This is the hinged upper housing of a clip-on current transformer. It holds half the core and presses it onto the other half. Datum: centre of its open rim, x across the cable, z up.

The core half is an upturned U, 40.9 wide, 13.5 deep, with a 6.2 thick yoke whose back is at z 25.2 when shut. It enters from below, must stay captive when open, and needs 0.8 mm of travel downward. A leaf spring, 40.5 x 11.2, needs 2.5 mm above it and pushes with 20 N.

The 24 mm cable is centred at z 5.4. The hinge pin, 2 mm, is at x 26, z -0.9, between cheeks 10.5 apart. The base's catch is 7.6 wide, with its tip at x -24.8 and underside at z -5.1; an eye 4 wide stands on it up to z 0.5. The base's wall is at x -22.7.

One finger opens it with 15 N at most. V-0 material, 50,000 a year.

Everything is loaded through the open side, so the cover is a shell moulded in polycarbonate V-0 with its rim open. Long walls are 1.1 mm, so they can give; the ends, which carry hinge and latch, are 1.6 mm.

Four lips reach 0.7 mm under the yoke. Their undersides slope, so the core presses past them and stays captive, with 0.8 mm of travel. The mould reaches each lip through a window in the roof. Small gussets keep the spring's feet in line.

The arch is 24.4 mm wide with straight sides, so it passes over the cable.

The latch is a tongue 13.4 mm wide, 1.3 mm thick at its root. Its slot, 8.2 mm wide, hooks 1 mm under the catch and runs up past the eye. Rails behind the tip flare at 20° and guide the catch in. Clamped at the root, the tongue would need about 7 N at its tip. Its strain in snapping shut is the point to test.

The knuckle is 10.1 mm wide with a 2.2 mm bore.

The part in CadQuery (millimetres):

```python
"""Cover. The origin is the middle of the open rim.

HEIGHT and the capital names that end in _Z are heights above the underside of the shut transformer; the rim lies at COVER_Z.
"""

import math
import cadquery as cq

WIDTH, HEIGHT = 45.5, 70
RIM_Z, POLE_Z, COVER_Z = 40.3, 40.6, 41.2
WINDOW_R, WINDOW_Z = 12.2, 46.6  # clears a 24 mm cable
DRAFT, FINE_DRAFT = 1, 0.5
PLAY = 0.2
COVER_DEPTH, COVER_WALL, COVER_EDGE, COVER_DRAFT, ARCH_CORNER = 17.4, 1.1, 1.2, 0.7, 0.4
END_WALL = 1.6  # the ends carry hinge and latch, and centre core and spring
LIP_X, LIP_W, LIP_H, LIP_GRIP, LIP_LAND = 9.5, 2.4, 3.2, 0.7, 0.5  # lips under the upper core
GUIDE_PLAY, GUIDE_DRAFT = 0.35, 1.5  # pads guide the core where the walls give, and fall back toward the stiff roof
LIP_WINDOW = 1.2  # the mould reaches each lip through a window in the roof
GUSSET_X, GUSSET_T, GUSSET_H = 19, 1, 3  # gussets that seat the feet of the spring
TONGUE_X, TONGUE_W, TONGUE_TOP_Z, TONGUE_TIP_Z = -25, 13.4, 44.5, 29.8
TONGUE_ROOT_T, TONGUE_TIP_T = 1.3, 1
TONGUE_ROOT_Z = 43
TONGUE_CORNER, TONGUE_SHOULDER = 2, 1.4
SLOT_W = 8.2
CATCH_Z = 36.1
CATCH_X = -24.8
CATCH_GRIP = 1
RAIL_H, RAIL_TOP_Z, RAIL_FLARE = 0.7, 39, 20  # rails behind the tongue funnel the catch into the slot
CHEEK_SPAN = 15.5
CHEEK_T = 2.5
HINGE_X = 26  # outboard in the cheeks, so that the open cover doesn't lever on them
KNUCKLE_R, KNUCKLE_PAD, KNUCKLE_TOP_Z = 2.3, 1.4, 44.8
KNUCKLE_W = CHEEK_SPAN - 2 * (CHEEK_T + PLAY)
PIN_D = 2
KNUCKLE_LEAD = 0.3
CORE_GAP, CORE_DEPTH = 28.5, 13.5
CORE_BUILD = 6.2
CORE_TOP_Z = 66.4
FLOAT = 0.8  # the upper core's sprung travel
LIP_Z = CORE_TOP_Z - CORE_BUILD - FLOAT
SPRING_W = 11.2


def slope(degrees):
    return math.tan(math.radians(degrees))


def down(z):
    """A sketch plane at height z that faces the floor."""
    return cq.Plane(origin=(0, 0, z), xDir=(1, 0, 0), normal=(0, 0, -1))


def cover_room():
    """The hollow of the cover and the arch through it."""
    arch = (
        cq.Workplane("XZ")
        .slot2D(2 * (WINDOW_Z - COVER_Z) + 2 * WINDOW_R, 2 * WINDOW_R, 90)
        .extrude(COVER_DEPTH, both=True)
    )
    return (
        cq.Workplane("XY")
        .rect(WIDTH - 2 * END_WALL, COVER_DEPTH - 2 * COVER_WALL)
        .extrude(HEIGHT - COVER_Z - COVER_WALL, taper=COVER_DRAFT)
        .edges("not <Z")
        .fillet(COVER_WALL / 3)
        .union(arch)
    )


def tongue_relief(rail=RAIL_H):
    """The room between the wall and the back of the tongue, over rails of this height."""
    tip_x = TONGUE_X + (TONGUE_ROOT_Z - TONGUE_TIP_Z) * slope(FINE_DRAFT) + TONGUE_TIP_T
    wall_x = (TONGUE_TOP_Z - COVER_Z) * slope(COVER_DRAFT) - WIDTH / 2
    points = [
        (tip_x + rail, TONGUE_TIP_Z),
        (0, TONGUE_TIP_Z),
        (0, COVER_Z),
        (wall_x, COVER_Z),
        (wall_x, TONGUE_ROOT_Z),
        (TONGUE_X + TONGUE_ROOT_T, TONGUE_ROOT_Z),
        (CATCH_X + CATCH_GRIP, RAIL_TOP_Z),
        (CATCH_X + CATCH_GRIP + rail, CATCH_Z),
    ]
    section = cq.Sketch().polygon(points + points[:1]).vertices(">Y").fillet(TONGUE_ROOT_T / 3)
    return cq.Workplane("XZ", origin=(0, 0, -COVER_Z)).placeSketch(section).extrude(WIDTH, both=True)


def lip_windows():
    height = HEIGHT - LIP_Z
    spread = 2 * height * slope(GUIDE_DRAFT)
    return (
        cq.Workplane(down(HEIGHT - COVER_Z))
        .rarray(2 * LIP_X, CORE_DEPTH + GUIDE_PLAY - LIP_WINDOW, 2, 2)
        .rect(LIP_W + PLAY + spread, LIP_WINDOW + spread)
        .extrude(height, taper=GUIDE_DRAFT)
    )


def latch_slot():
    height = TONGUE_TOP_Z - CATCH_Z + PLAY
    spread = 2 * height * slope(FINE_DRAFT)
    return (
        cq.Workplane(down(TONGUE_TOP_Z + PLAY - COVER_Z))
        .moveTo(TONGUE_X, 0)
        .rect(4 * TONGUE_ROOT_T + spread, SLOT_W + spread)
        .extrude(height, taper=FINE_DRAFT)
    )


# Latch tongue: shoulder, tapered blade, funnel between its rails, slot
root, length = TONGUE_ROOT_Z - COVER_Z, TONGUE_ROOT_Z - TONGUE_TIP_Z
blade = (
    cq.Workplane(down(root))
    .moveTo(TONGUE_X + TONGUE_ROOT_T, 0)
    .rect(2 * TONGUE_ROOT_T, TONGUE_W)
    .extrude(length, taper=FINE_DRAFT)
    .edges("|X")
    .edges("<Z")
    .fillet(TONGUE_CORNER)
)
shoulder = (
    cq.Workplane("XY", origin=(0, 0, root))
    .moveTo(TONGUE_X + TONGUE_ROOT_T, 0)
    .rect(2 * TONGUE_ROOT_T, TONGUE_W)
    .extrude(TONGUE_TOP_Z - TONGUE_ROOT_Z, taper=DRAFT)
    .edges(">Z")
    .edges("<X")
    .fillet(TONGUE_SHOULDER)
)
drop = CATCH_Z - TONGUE_TIP_Z
funnel = (
    cq.Workplane("YZ", origin=(TONGUE_X, 0, CATCH_Z - COVER_Z))
    .polyline([
        (-SLOT_W / 2 - drop * slope(RAIL_FLARE), -drop),
        (SLOT_W / 2 + drop * slope(RAIL_FLARE), -drop),
        (SLOT_W / 2, 0),
        (-SLOT_W / 2, 0),
    ])
    .close()
    .extrude(2 * TONGUE_ROOT_T)
    .intersect(tongue_relief(0))
)
tongue = blade.union(shoulder).cut(tongue_relief()).cut(funnel).cut(latch_slot())

# Hinge knuckle on its pad
axis_z = RIM_Z - COVER_Z
arm_z = POLE_Z - COVER_Z
pad_h = KNUCKLE_TOP_Z - COVER_Z
pad = (
    cq.Workplane("XZ", origin=(WIDTH / 2, 0, 0))
    .polyline([
        (-KNUCKLE_PAD, 0),
        (KNUCKLE_PAD, 0),
        (KNUCKLE_PAD - pad_h * slope(DRAFT), pad_h),
        (-KNUCKLE_PAD + pad_h * slope(DRAFT), pad_h),
    ])
    .close()
    .extrude(KNUCKLE_W / 2, both=True)
)
knuckle = (
    cq.Workplane("XZ")
    .moveTo(WIDTH / 2, arm_z)
    .lineTo(WIDTH / 2, axis_z + KNUCKLE_R)
    .lineTo(HINGE_X, axis_z + KNUCKLE_R)
    .threePointArc(
        (HINGE_X, axis_z - KNUCKLE_R),
        (HINGE_X - math.sqrt(KNUCKLE_R**2 - (arm_z - axis_z) ** 2), arm_z),
    )
    .close()
    .extrude(KNUCKLE_W / 2, both=True)
    .union(pad)
    .copyWorkplane(cq.Workplane("ZX", origin=(HINGE_X, KNUCKLE_W / 2, axis_z)))
    .pushPoints([(0, 0)])
    .cskHole(PIN_D + PLAY, PIN_D + PLAY + 2 * KNUCKLE_LEAD, 60)
)

# Shell
shell = (
    cq.Workplane("XY")
    .rect(WIDTH, COVER_DEPTH)
    .extrude(HEIGHT - COVER_Z, taper=COVER_DRAFT)
    .edges("not <Z")
    .fillet(COVER_EDGE)
)
cover = (
    tongue.union(knuckle)
    .union(shell)
    .cut(cover_room())
    .edges("|Y")
    .edges(cq.selectors.BoxSelector((-CORE_GAP / 2, -COVER_DEPTH, -1), (CORE_GAP / 2, COVER_DEPTH, 1)))
    .fillet(ARCH_CORNER)
)

# Guide pads that end in lips under the upper core
wall_y, tip_y = COVER_DEPTH / 2 - COVER_WALL, CORE_DEPTH / 2 - LIP_GRIP
lip, roof = LIP_Z - COVER_Z, HEIGHT - COVER_Z - COVER_WALL
pads = (
    cq.Workplane("YZ", origin=(LIP_X, 0, 0))
    .polyline([(wall_y, lip - LIP_H), (wall_y, roof), (tip_y, roof), (tip_y, lip - LIP_LAND)])
    .close()
    .extrude(LIP_W / 2, both=True)
    .mirror("XZ", union=True)
    .mirror("YZ", union=True)
)
cover = cover.union(pads).cut(lip_windows())

# Gussets beside the feet of the spring
gussets = (
    cq.Workplane("YZ", origin=(GUSSET_X, 0, 0))
    .polyline([(wall_y, roof - GUSSET_H), (wall_y, roof), (SPRING_W / 2 + PLAY, roof)])
    .close()
    .extrude(GUSSET_T / 2, both=True)
    .mirror("XZ", union=True)
    .mirror("YZ", union=True)
)

result = cover.union(gussets)
```
